Cargo floor section for a small freight helicopter. Batteries lie beneath it, so one person must be able to lift out any section alone, without disturbing the next one or the cargo tracks.

From the middle of the section:
- Floor beams, 30 mm wide, cross at 0 and ±550. The outer two are shared with the next sections. In the front section the foremost beam is at 535, at the cabin's end.
- Each beam has M6 threads at ±350 across, on its centre line, except the cabin's first and last beams.
- Cargo tracks stand along both sides, their inner faces at ±613.

The load is a pallet of 1,200 x 800 with 3.1 kN on it. A hard landing multiplies that by about five. Expect wet boots and dragged straps. Sixty sections a year.

Lifting by one person asks for a light panel, and 60 a year ask for no tooling. Birch plywood of 9 mm, routed and varnished, weighs about 8 kg at this size. Plain varnish is slippery under wet boots, so the top coat has anti-slip grit in it. The grit is fine, because a coarse one would fray the dragged straps.

The panel is 1,098 x 1,224, which leaves 1 mm at each edge. Its ends rest on half of a shared beam. The screw holes there are half-rounds, so one screw with a wide washer holds two panels. All holes are 10 for M6 screws, to forgive beams that are slightly out of place. Two finger holes of 30 lie between beams, to lift it by.

A bay carries 1.4 kN of the pallet. Over 550 mm and a width of 800 that bends the plywood with 9 MPa. The hardest landing brings it to about 45 MPa, near the strength of birch plywood along its face grain, so that case must be tested. The face grain runs from beam to beam, along the side of 1,098: across the grain the plywood is about 30% weaker, and would break.

The front section takes the same panel. Its foremost beam reaches from 520 to 550 and has no threads, so the panel, which ends at 549, lies on 29 mm of it without screws.

CAD program (CadQuery, mm):

```python
"""Floor panel. It lifts out between the rails."""

import cadquery as cq

SEAM = 1
BAY = 550
FLOOR = 9  # birch plywood, its face grain along x; fine anti-slip grit in the top coat
FLOOR_HALF = 612
FLOOR_SCREW_Y = 350
FINGER_Y, FINGER_HOLE = 570, 30

panel = (
    cq.Workplane("XY")
    .rect(2 * BAY - 2 * SEAM, 2 * FLOOR_HALF)
    .extrude(FLOOR)
    .edges("|Z")
    .fillet(5)
)
screw_holes = (
    cq.Workplane("XY")
    .rarray(BAY, 2 * FLOOR_SCREW_Y, 3, 2)
    .circle(5)
    .extrude(FLOOR)
)
finger_holes = (
    cq.Workplane("XY")
    .pushPoints([(BAY / 2, -FINGER_Y), (BAY / 2, FINGER_Y)])
    .circle(FINGER_HOLE / 2)
    .extrude(FLOOR)
)

result = panel.cut(screw_holes).cut(finger_holes)
```
